- Ballast in the nose of a small floor robot. It keeps the front castor loaded when a water tank behind the axle is full.
- Datum: drive axle's middle, at floor level; x sideways, y rearward, z up.
- Nose-down moment about the axle: at least 240 N mm.
- It rests at z 33 on two bosses at x ±26, y −104, cored 2.3 mm for 2.9 mm screws, and on crossed ribs round x 0, y −122.
- The castor's bearing boss, 8.3 mm across, stands up through this space at x 0, y −122. With the stem's head it ends at z 44.7.
- Room: x ±36, y −138 to −95, z 33 to 48; a circuit board lies above.
- Damp air, now and then a splash; knocks against furniture.
- 60,000 a year.

The moment has to come from little room, so density matters. Steel does it without a mould: flat bar, 40 × 12 mm, sawn to 66 mm, drilled in a jig and zinc-plated against the damp.

The block spans y −136 to −96, with its middle 116 mm ahead of the axle. Less its holes it has 30.7 cm³, or 241 g, and gives 0.241 × 9.81 × 116 = 274 N mm. Cast zinc of the same size would weigh about 203 g, give 231 N mm and miss the target.

A 9 mm hole passes the castor's boss with about 0.35 mm all round. The block is 12 mm thick, so the stem's head ends just below its top face. Two 3.3 mm holes take the screws. There are no pockets or steps, so sawing and drilling finish the shape.

CAD program (CadQuery, mm):

```python
"""Counterweight."""

import cadquery as cq

CASTOR_Y = -122
WEIGHT_HALF, WEIGHT_Y, WEIGHT_Z, WEIGHT_SCREWS = 33, (-136, -96), (33, 45), [(26, -104), (-26, -104)]  # it keeps the castor down when the tank is full
WEIGHT_HOLES = (9, 3.3)  # round the castor's stem, and for the screws

weight = (
    cq.Workplane("XY", origin=(0, 0, WEIGHT_Z[0]))
    .moveTo(-WEIGHT_HALF, WEIGHT_Y[0])
    .lineTo(WEIGHT_HALF, WEIGHT_Y[0])
    .lineTo(WEIGHT_HALF, WEIGHT_Y[1])
    .lineTo(-WEIGHT_HALF, WEIGHT_Y[1])
    .close()
    .pushPoints([(0, CASTOR_Y)])
    .circle(WEIGHT_HOLES[0] / 2)
    .pushPoints(WEIGHT_SCREWS)
    .circle(WEIGHT_HOLES[1] / 2)
    .extrude(WEIGHT_Z[1] - WEIGHT_Z[0])
)

result = weight
```
